- Job: ties two upright posts together and carries one edge of a deck on which resin tanks stand.
- Posts: 40 mm square, with facing sides 320 mm apart. Each facing side has a vertical slot in its middle, 8.2 mm wide between lips 4.3 mm thick, wider behind them and 12.3 mm deep in all.
- A 7 mm hole for a hex key runs through each post on the slot's centre line, 20 mm below the deck's underside.
- The deck lies on top. A loose panel begins 42 mm below the deck's underside. The outer side is flush with the posts.
- Load: up to 350 N downward at mid-span, from a full tank.
- Surroundings: indoors, with drips of resin and solvent.
- Number: 120 a year.

The rail has to fill a fixed gap and join two slotted posts. I use the same kind of 40 mm slotted aluminium profile as the posts, sawn to 320 mm. It needs no tooling, and its 40 mm height leaves 2 mm above the panel.

The profile's 6.8 mm core is the tapping size for M8, so each end is simply tapped, 19 mm deep. An M8 × 20 button screw sits in each end with its head in the post's slot. The lips take 4.3 mm, which leaves 15.7 mm of thread in the rail. A key through the post's hole tightens it and clamps the sawn end square against the lips.

Bending is small: 350 N × 320 mm / 4 = 28 N m. On a section modulus of about 5.7 cm³ that is 5 MPa.

The part in build123d (millimetres):

```python
"""Step rail, drawn standing on one sawn end: z runs along its length, which lies level in the frame."""

from math import radians, tan
from build123d import *

M8 = (8, 1.25, 6.8)
WIDTH, DEPTH = 1000, 800
BAR, SLOT, LIP, SLOT_DEPTH, CORE, KEY_HOLE = 40, 8.2, 4.3, 12.3, 6.8, 7
FRAME_Z, STEP_Z, TOP_Z = 90, 450, 720
STEP_WIDTH = 360
STEP_X = STEP_WIDTH - WIDTH / 2
MIDDLE_X = STEP_X + BAR / 2
CABINET_WIDTH = WIDTH - STEP_WIDTH
BASE_TOP = FRAME_Z + 2 * BAR
BASE_RAIL, SIDE_RAIL, TOP_RAIL, STEP_RAIL = WIDTH - 2 * BAR, DEPTH - 2 * BAR, CABINET_WIDTH - 2 * BAR, STEP_WIDTH - BAR
STEP_POST, MIDDLE_POST, CORNER_POST = STEP_Z - FRAME_Z, TOP_Z - BASE_TOP, TOP_Z - FRAME_Z
BASE_SLOTS, TOP_SLOTS, STEP_SLOT = (FRAME_Z + BAR / 2, BASE_TOP - BAR / 2), (TOP_Z - 1.5 * BAR, TOP_Z - BAR / 2), STEP_Z - BAR / 2
CORE_THREAD = 19
FOOT_AT = (52, 20)
STEM_HOLE = (13, 6)
TANK_X = -328
PUMP_BODY = (84, 70, 40)
COVER_T = 30
PUMP_FACE = PUMP_BODY[2] / 2
BRACKET_Z = (36, 100)
PORT_Z = -PUMP_FACE - COVER_T / 2
CROSS_RAILS_X = (TANK_X - PORT_Z + sum(BRACKET_Z) / 2, 300)
COLUMN_L = 950
ADD, CUT = Mode.ADD, Mode.SUBTRACT
X, Y, Z = Vector(1, 0, 0), Vector(0, 1, 0), Vector(0, 0, 1)


def on(point, out=Z, along=None):
    """A place at a point, with its z axis out of the face and its x axis along it."""
    out = Vector(out)
    return Location(Plane(Vector(*point), along or (Y if abs(out.X) > 0.9 else (X - out * out.X).normalized()), out))


def level(points, z):
    return [Vector(x, y, z) for x, y in points]


def about(size, centre=0):
    return centre - size / 2, centre + size / 2


def turn(profile, *points, out=Z, mode=ADD):
    """Revolves a profile of (diameter, height) at each point."""
    with BuildPart() as one:
        with BuildSketch(Plane.XZ):
            Polygon(*[(d / 2, z) for d, z in profile], align=None)
        revolve(axis=Axis.Z)
    with Locations(*[on(p, out) for p in points or [(0, 0, 0)]]):
        add(one.part, mode=mode)


def rod(d, z, *points, out=Z, mode=ADD, edge=0, bore=0):
    ends = [(d - 2 * edge, z[0]), (d, z[0] + edge), (d, z[1] - edge), (d - 2 * edge, z[1])] if edge else [(d, z[0]), (d, z[1])]
    turn([(bore, z[0]), *ends, (bore, z[1])], *points, out=out, mode=mode)


def point_of(d):
    """The height of a 118 degree drill's point."""
    return d / 2 / tan(radians(59))


def drill(d, depth, *points, out=Z, tip=False, lead=0):
    mouth = [(d + 2 * lead, 0), (d, -lead)] if lead else [(d, 0)]
    turn([(0, 0), *mouth, (d, -depth), (0, -depth - tip * point_of(d))], *points, out=out, mode=CUT)


def profile_section(cells):
    """40 series aluminium profile with 8 mm slots, one or two cells high."""
    cores = [(0, BAR * (i - (cells - 1) / 2)) for i in range(cells)]
    floor, lip = BAR / 2 - SLOT_DEPTH, BAR / 2 - LIP
    half = [(BAR / 2 + 1, SLOT / 2), (lip, SLOT / 2), (lip, 11), (12.8, 11), (floor, 5.9)]
    with BuildSketch() as s:
        RectangleRounded(BAR, BAR * cells, 2.5)
        for k, core in enumerate(cores):
            with Locations(core):
                Circle(CORE / 2, mode=CUT)
                with Locations(*[Rot(0, 0, a) for a in (0, 180, *[270] * (k == 0), *[90] * (k == cells - 1))]):
                    Polygon(*half, *[(x, -y) for x, y in half[::-1]], align=None, mode=CUT)
        with GridLocations(BAR - 8.6, BAR * cells - 8.6, 2, 2):
            Circle(2.5, mode=CUT)
        if cells == 2:
            quarter = [(17.5, 6.5), (11.8, 6.5), (6, 12.3)]
            upper = [*quarter, *[(-x, y) for x, y in quarter[::-1]]]
            Polygon(*upper, *[(x, -y) for x, y in upper[::-1]], align=None, mode=CUT)
    return s.sketch


def post_keys(foot, *heights):
    return [((0, 0, z - foot), way) for z in heights for way in (X, Y)]


PROFILES = {
    "Step post": (1, STEP_POST, post_keys(FRAME_Z, *BASE_SLOTS, STEP_SLOT)),
    "Middle post": (1, MIDDLE_POST, post_keys(BASE_TOP, STEP_SLOT, *TOP_SLOTS)),
    "Corner post": (1, CORNER_POST, post_keys(FRAME_Z, *BASE_SLOTS, *TOP_SLOTS)),
    "Base rail": (2, BASE_RAIL, [((0, 0, MIDDLE_X + BASE_RAIL / 2), Y), *[((0, -BAR / 2, x + BASE_RAIL / 2), X) for x in CROSS_RAILS_X]]),
    "Side rail": (2, SIDE_RAIL, []),
    "Top rail": (2, TOP_RAIL, []),
    "Step rail": (1, STEP_RAIL, []),
    "Cross rail": (1, SIDE_RAIL, []),
    "Column": (1, COLUMN_L, []),
}


def cores_of(name):
    return [(0, 0)] if PROFILES[name][0] == 1 else [(0, -BAR / 2), (0, BAR / 2)]


STEM_HOLES = [(0, -BAR, z) for z in about(WIDTH - 2 * FOOT_AT[0], BASE_RAIL / 2)]
name = "Step rail"

cells, length, keys = PROFILES[name]
with BuildPart() as p:
    extrude(profile_section(cells), length, dir=Z)
    drill(M8[0], CORE_THREAD, *level(cores_of(name), length))
    drill(M8[0], CORE_THREAD, *level(cores_of(name), 0), out=-Z)
    for point, way in keys:
        rod(KEY_HOLE, about(2 * BAR), point, out=way, mode=CUT)
    if name == "Base rail":
        drill(*STEM_HOLE, *STEM_HOLES, out=-Y)

result = p.part
```
